- Gathers hair and lint from fabric, on a roller that rocks 160° in a hand brush. It is wiped clean by a coarse cloth on a second roller.
- Datum: the roller's axis, angles from the front, positive toward the second roller; mm.
- Own roller: rim radius 13.7, length 84. It is moulded to suit the pad: it can be recessed, and slotted through to its hollow, which starts about 10.8 from the axis at the front.
- Second roller: axis 28.5 away, cloth radius 14.5. The two cloths should overlap by 0.5.
- Contact with the second cloth runs from the +90° side to -70° at full swing, and reaches 10.6° further.
- At rest the fabric slides over the front from the middle outward, with up to 15 N of drag.
- Face at least 70 long.
- 400,000 a year.

Fine slanted polyester pile gathers hair one way and releases it the other. The pile leans toward the second roller, so that the fabric meets its tips first as it slides outward.

The cloth is 1.5 mm thick and seated at 13 mm, which brings it to 14.5 mm, 0.8 mm above the rims. It covers 80°, from the front outward. Full swing brings the second cloth to 70 + 10.6 = 80.6°, which just covers the pad.

The sliding fabric would catch a bare front edge. That end folds inward round a 1.5 mm radius and runs 2.5 mm straight into a slot. The pad is 80 mm long and narrows to 76 mm round the fold, which rounds its corners.

Blanks are cut from the roll on a steel-rule die, with the pile the same way on each, then curved over a warm form and glued.

CAD program (CadQuery, mm):

```python
"""Pad. Fine pile, leaning toward the second roller, which lies toward +X; the front is -Y. Its front end is folded and tucked in."""

from math import cos, radians, sin
import cadquery as cq

PILE_R = 14.5
CLOTH_L = 80
PAD_ARC = (-80, 0)  # degrees from the front; the outer end lies just within the second cloth's reach
PAD_T, PAD_CORNER = 1.5, 2
FOLD_R, TUCK_L = 1.5, 2.5  # the pad's front end folds down into a slot
FOLD_Y = PILE_R - PAD_T - FOLD_R


def cloth(thickness, arc):
    return (
        cq.Workplane("XZ")
        .moveTo(PILE_R - thickness / 2, 0)
        .rect(thickness, CLOTH_L)
        .revolve(arc[1] - arc[0], (0, 0, 0), (0, 1, 0))
        .rotate((0, 0, 0), (0, 0, 1), arc[0] - 90)
    )


def fold_length(turn):
    """The pad narrows round its fold, which rounds its corners."""
    return CLOTH_L - 2 * PAD_CORNER * (1 - cos(radians(turn)))


sections = []
for turn in range(0, 91, 15):
    c, s = cos(radians(turn)), sin(radians(turn))
    plane = cq.Plane(origin=(0, -FOLD_Y, 0), xDir=(s, -c, 0), normal=(c, s, 0))
    sections.append(
        cq.Workplane(plane)
        .moveTo(FOLD_R + PAD_T / 2, 0)
        .rect(PAD_T, fold_length(turn))
        .val()
    )
fold = cq.Workplane(obj=cq.Solid.makeLoft(sections))

tuck = (
    cq.Workplane("XY")
    .box(PAD_T, TUCK_L, fold_length(90), centered=(False, False, True))
    .translate((FOLD_R, -FOLD_Y, 0))
)

result = fold.union(tuck).union(cloth(PAD_T, PAD_ARC))
```
